- Two rows of battery cells stand side by side in a module, the bases of their metal cans facing each other 4 mm apart. This part keeps the rows electrically apart if a can's own film is damaged.
- Voltage between facing cans: up to 32 x 3.6 V = 115 V.
- Datum: the middle of the facing area. The cans cover 183 mm to each side along the row and 86.5 mm up and down.
- Insulating sheets close the row ends, out to 185 mm. A steel tray lies 94.5 mm below the datum.
- In 25 g transport shocks the rows may lean towards each other by an estimated 0.6 mm. The part must not become a wedge between them.
- One row is in place before the second is lowered beside it, so the part must stay up by itself.
- Flame-retardant; 200,000 a year.

Only a thin sheet suits a 4 mm gap that can close a little. Polycarbonate 0.5 mm thick leaves 3.5 mm free, far more than the 0.6 mm by which the rows may lean. It is tough enough to be brushed by the second row as that comes down, and the V0 grade does not feed a fire.

The sheet is die-cut from adhesive-backed stock and stuck to the cans of the first row, so it needs no holder.

- **Height 183 mm.** It stands 5 mm past the cans above and below. A path from can to can round that edge is 5 + 0.5 + 6.1 = 11.6 mm instead of 4 mm. The lower edge stays 3 mm above the tray.
- **Length 370 mm.** It ends level with the sheets at the row ends, 2 mm past the cans. The way round there is 2 + 0.5 + 4 = 6.5 mm.

The corners are rounded to 2 mm.

The model, in OpenSCAD:

```openscad
// Row barrier. Stands between the cans of the two rows.
// Drawn lying flat: the row runs along x, the height along y, and z = 0 is the face stuck to the cans.

$fn = 96;

CELL_T = 21;
CELL_W = 173;
ROW_CELLS = 16;
LINER_T = 0.5;
END_SHEET_T = 1;
CAN_MARGIN = 5;  // how far the sheet stands past the cans above and below
SPACER_T = 2;
CELL_PITCH = CELL_T + SPACER_T;
SPACER_XS = [for (k = [0 : ROW_CELLS]) (k - ROW_CELLS / 2) * CELL_PITCH];
ROW_END = SPACER_XS[ROW_CELLS] + END_SHEET_T;

thickness = LINER_T;

module pad(w, h, r) {
    offset(r = r)
        square([w - 2 * r, h - 2 * r], center = true);
}

linear_extrude(height = thickness)
    pad(2 * ROW_END, CELL_W + 2 * CAN_MARGIN, 2);
```
